On the nose of a scrubbing robot, a bent aluminium spine carries a laser scanner. Two visible shells, which meet on the robot's middle plane, enclose it. This is the right one; it carries no load but must look finished.

Datum: the rear edge of the spine's foot on the middle plane, at the foot's top face.
- Foot: 54 mm wide to the right, 49 mm long beside the upright and 46 mm at its outer edge, with a 5.5 mm hole for an M5 screw 33 mm forward and 44 mm out.
- Upright: 28 mm wide to the right, 33 to 38 mm forward.
- Scanner: 54 mm across, centred 85 mm forward and 64 mm up, its axis tilted 21.5 degrees, top to the rear. Cooling air needs 2 mm all round it.
- The left shell has posts for 4.8 mm tapping screws, driven from the right, at 47 forward and 91 up, and at 97 forward and 112 up.
- Highest point: 143 mm up.
- 600 a year, indoors.

A glossy outside with screw posts inside points to injection moulding in ABS, and the part is small enough for an affordable tool at 600 a year.

The shell opens towards the middle plane, so the mould parts sideways. The 2.5 mm wall follows a flat back, a broad chamfer and a flank. The scanner's axis lies in the parting plane, so its opening, 58 mm across for the air gap, is an open half circle and needs no slide.

Two bosses with clearance holes meet the left shell's posts. Wells from outside sink the screw heads, and all of these taper for release.

At the bottom a flange, 3.4 mm thick and thinning to 2.4 at its edge, lies on the spine's foot. Its screw hole runs across the mould's draw, so it is drilled afterwards.

CAD program (CadQuery, mm):

```python
"""Right mast shell.

x is to the robot's right, y forward, z up from the floor. The brief's datum lies at (0, 273, 932).
"""

import math
import cadquery as cq

X, Y, Z = cq.Vector(1, 0, 0), cq.Vector(0, 1, 0), cq.Vector(0, 0, 1)
CLEAR = {3: 3.4, 4: 4.5, 5: 5.5, 6: 6.6, 8: 9, 10: 11, 12: 13}  # clearance holes
NOSE_TOP = 927
POD_WALL = 2.5
MAST = [(275, 920, 0), (289, 1032, 20), (389, 1080, 20), (409, 1040, 8), (393, 1010, 6), (322, 982, 16), (324, 920, 0)]
MAST_FLANK = [(286, 920, 0), (301, 1024, 14), (378, 1059, 10), (388, 1037, 8), (378, 1008, 6), (318, 985, 16), (320, 920, 0)]
MAST_HALF, MAST_FLARE = (18, 36), (0.06, 0.08)  # half widths at the foot, and their growth upward
MAST_FOOT, MAST_SCREW, MAST_BOSSES = (54, 273, 328), (44, 306), [(320, 1023), (370, 1044)]
SPINE_T = 5
MAST_TAB = 3
MAST_Z = NOSE_TOP + SPINE_T
LIDAR_AT, LIDAR_TILT, LIDAR_D = (0, 358, 996), 21.5, 54
LIDAR_GAP = 2


def outline(plane, corners, grow=0):
    """A wire on the plane through corners (u, v, radius), with every side moved out by grow."""
    points = [cq.Vector(u, v, 0) for u, v, _ in corners]
    hand = math.copysign(1, sum(a.cross(b).z for a, b in zip(points, points[1:] + points[:1])))
    runs = []
    for k, (_, _, radius) in enumerate(corners):
        come = (points[k] - points[k - 1]).normalized()
        go = (points[(k + 1) % len(points)] - points[k]).normalized()
        turn = math.atan2(come.cross(go).z, come.dot(go))
        tip = points[k] + (come + go).cross(Z) * (hand * grow / (1 + come.dot(go)))
        run = [tip]
        if radius:
            r = max(radius + grow * math.copysign(1, turn * hand), 0.5)
            leg = r * math.tan(abs(turn) / 2)
            run = [tip - come * leg, tip + (go - come).normalized() * (r / math.cos(turn / 2) - r), tip + go * leg]
        runs.append([(p.x, p.y) for p in run])
    runs = runs if hand > 0 else [run[::-1] for run in runs[::-1]]
    path = cq.Workplane(plane).moveTo(*runs[0][0])
    for k, run in enumerate(runs):
        if k:
            path = path.lineTo(*run[0])
        if len(run) > 1:
            path = path.threePointArc(run[1], run[2])
    return path.close().val()


def mast_form(wall):
    """The right half of the mast: a flat back, a broad chamfer and a flank."""
    def rim(corners, grow, half, flare):
        slant = cq.Plane(origin=(half, 0, NOSE_TOP), xDir=Y, normal=(1, 0, -flare))
        return outline(slant, [(y, (z - NOSE_TOP - 3 * wall * (r == 0)) * math.hypot(1, flare), r) for y, z, r in corners], grow)
    rims = [
        rim(MAST, -wall, -wall, 0),
        rim(MAST, -0.5 - wall, MAST_HALF[0] - 0.3 * wall, MAST_FLARE[0]),
        rim(MAST_FLANK, -0.8 * wall, MAST_HALF[1] - wall, MAST_FLARE[1]),
    ]
    return cq.Workplane(obj=cq.Solid.makeLoft(rims, True))


def mast_foot():
    (half, rear, front), middle = MAST_FOOT, MAST_Z + MAST_TAB / 2 + 0.2
    return (
        cq.Workplane("YZ", origin=(0, (front + rear) / 2, middle))
        .rect(front - rear, MAST_TAB + 0.4)
        .workplane(offset=half)
        .center(-5, 0)
        .rect(front - rear - 10, MAST_TAB - 0.6)
        .loft(ruled=True)
    )


def lidar_seat():
    return (
        cq.Workplane("XY")
        .cylinder(16, LIDAR_D / 2 + LIDAR_GAP)
        .rotate((0, 0, 0), (1, 0, 0), LIDAR_TILT)
        .translate(LIDAR_AT)
    )


def cone(r1, r2, length, x, p):
    return cq.Workplane(obj=cq.Solid.makeCone(r1, r2, length, cq.Vector(x, *p), X))


below = cq.Workplane("XY", origin=(0, 340, MAST_Z + 1)).rect(300, 300).extrude(-100)
cavity = mast_form(POD_WALL)
shell = mast_form(0).cut(below).union(mast_foot()).cut(cavity)

for p in MAST_BOSSES:  # two screws from the right draw the shells shut round the spine
    shell = shell.union(cone(7, 7.6, 50, 0, p).intersect(mast_form(1)))
    shell = shell.cut(cone(2.7, 2.6, 3, 0, p).intersect(cavity))

shell = shell.cut(lidar_seat())
for p in MAST_BOSSES:
    shell = shell.cut(cone(5, 5.6, 50, POD_WALL, p))

screw_hole = cq.Workplane("XY", origin=(*MAST_SCREW, MAST_Z)).circle(CLEAR[5] / 2).extrude(6)
result = shell.cut(screw_hole)
```
